On a barista robot, this part joins the wrist adapter to the band that holds a paper cup. 200 a year.

Datum: the adapter's shoulder, 63 across; z runs along the tool axis and x is up. A round spigot, 57 across, stands 9 out of the shoulder, with M3 threads 4.5 along it, on both sides and underneath.

The band ends in a tang 12 wide and 14 high, centred at x = -17. It reaches back from z = 75 to z = 51. Its M3 threads open downward at z = 69 and 58. The cup's axis is at z = 130, with the top of its rim at x = -7; a pitcher pours from above, so keep that space free.

A full cup and the band weigh about 0.35 kg. Hot milk drips on it, and it is wiped many times a day.

The load is slight: 0.35 x 9.81 x 0.13 = 0.45 N m at the adapter. Shape and weight decide instead. A hollow, lopsided cone at 200 a year pays for no mould, so it is powder printed in PA12 and painted to wipe clean.

It starts as a 63 mm drum, 20 long, flush with the adapter. From there it runs almost straight underneath and slopes down on top, to a 26 mm round tip at z = 75. The tip's top is at x = -4, close to rim height, which leaves the pitcher its room.

Inside, a 57.3 mm socket fits the spigot, and three countersunk holes keep the M3 heads flush. Beyond it the core is hollow, with walls of 3.4 to 8 mm. A slot of 12.4 x 14.2 mm, 24.3 deep, takes the tang. Two M3 screws enter from below through counterbores, so their heads are out of the guests' sight and away from most drips. The slot leaves a gap of about 0.2 mm at the tang's sides and top, and milk that creeps in there or into the counterbores can't be wiped out. So the tang is bedded in food-grade silicone, wiped smooth all round the slot's mouth. Once the screws are tight, the counterbores and the sockets in the screw heads are filled flush with it too. The silicone only seals; the screws carry the load.

The part in build123d (millimetres):

```python
"""Cup cone. Straight underneath and sloping on top; the band's tang sits in its tip."""

import math
from dataclasses import dataclass
from build123d import *

SEAM_SCREW_SINK = 0.2
ISO_OUTSIDE = 63
ADAPTER_SPIGOT = 57
ADAPTER_SPIGOT_HIGH = 9
CONE_START, CONE_END, CONE_TIP, CONE_DROP = 20, 75, 13, 17
CUP_BAND_HIGH = 14
TANG_WIDE = 12
TANG_DEEP = 24
TANG_SCREWS = (6, 17)
SEAM_SINK = 2.24 * 3 + 2 * SEAM_SCREW_SINK
UP, DOWN = (Align.CENTER, Align.CENTER, Align.MIN), (Align.CENTER, Align.CENTER, Align.MAX)
CUT = Mode.SUBTRACT


def polar(radius, angle):
    return radius * math.cos(math.radians(angle)), radius * math.sin(math.radians(angle))


def outline(points, plane=Plane.XZ):
    """A closed sketch through the points; on Plane.XZ they are (radius, height)."""
    with BuildSketch(plane) as sketch:
        with BuildLine():
            Polyline(*points, close=True)
        make_face()
    return sketch.sketch


@dataclass(frozen=True)
class Drilled:
    """A drilled hole: d across to depth, with a thread or a countersink at its mouth."""
    at: tuple
    along: tuple
    d: float
    depth: float
    tap: float = 0
    tap_depth: float = 0
    sink: float = 0
    reamed: bool = False
    fine: float = 0  # pitch, where it isn't the coarse one


def drill(holes):
    """Cuts the holes from the part that is being built."""
    for h in holes:
        r = h.d / 2
        wide = max(h.sink, h.tap, h.d) / 2
        mouth = [] if wide == r else [(wide, h.tap_depth), (r, h.tap_depth)] if h.tap else [(wide, 0), (r, wide - r)]
        profile = [(0, -0.01), (wide, -0.01), *mouth, (r, h.depth), (0, h.depth + 0.6 * r)]
        plane = Plane(h.at, z_dir=h.along)
        revolve(outline(profile, Plane(h.at, x_dir=plane.x_dir, z_dir=-plane.y_dir)), Axis(h.at, h.along), mode=CUT)


def radial(radius, angle, z):
    """Mouth and direction of a hole that points at the z axis."""
    return (*polar(radius, angle), z), (*polar(-1, angle), 0)


def cone_screws():
    """Three flush screws hold a cone on its adapter."""
    return [radial(ISO_OUTSIDE / 2, a, ADAPTER_SPIGOT_HIGH / 2) for a in (90, 180, 270)]


def cone_holes():
    return [Drilled(*screw, 3.4, 4, sink=SEAM_SINK) for screw in cone_screws()]


def tang_screws():
    return [(-CONE_DROP - CONE_TIP + 3, 0, CONE_END - z) for z in TANG_SCREWS]


with BuildPart() as cone:
    with BuildSketch(Plane.XY.offset(CONE_START)):
        Circle(ISO_OUTSIDE / 2)
    with BuildSketch(Plane.XY.offset(CONE_END)):
        with Locations((-CONE_DROP, 0)):
            Circle(CONE_TIP)
    loft()
    Cylinder(ISO_OUTSIDE / 2, CONE_START, align=UP)
    with BuildSketch(Plane.XY.offset(ADAPTER_SPIGOT_HIGH)):
        Circle(ADAPTER_SPIGOT / 2 - 1)
    with BuildSketch(Plane.XY.offset(CONE_END - TANG_DEEP - 4)):
        with Locations((-8, 0)):
            Circle(18)
    loft(mode=CUT)
    Cylinder(ADAPTER_SPIGOT / 2 + 0.15, ADAPTER_SPIGOT_HIGH + 1, align=UP, mode=CUT)
    drill(cone_holes())
    with Locations((-CONE_DROP, 0, CONE_END)):
        Box(CUP_BAND_HIGH + 0.2, TANG_WIDE + 0.4, TANG_DEEP + 0.3, align=DOWN, mode=CUT)  # the tang is bedded in silicone
    for at in tang_screws():
        with Locations(Plane(at, z_dir=(-1, 0, 0))):
            Cylinder(3.2, 10, align=UP, mode=CUT)  # filled flush with silicone over the tight screw
            Cylinder(1.7, 4, align=DOWN, mode=CUT)

result = cone.part
```
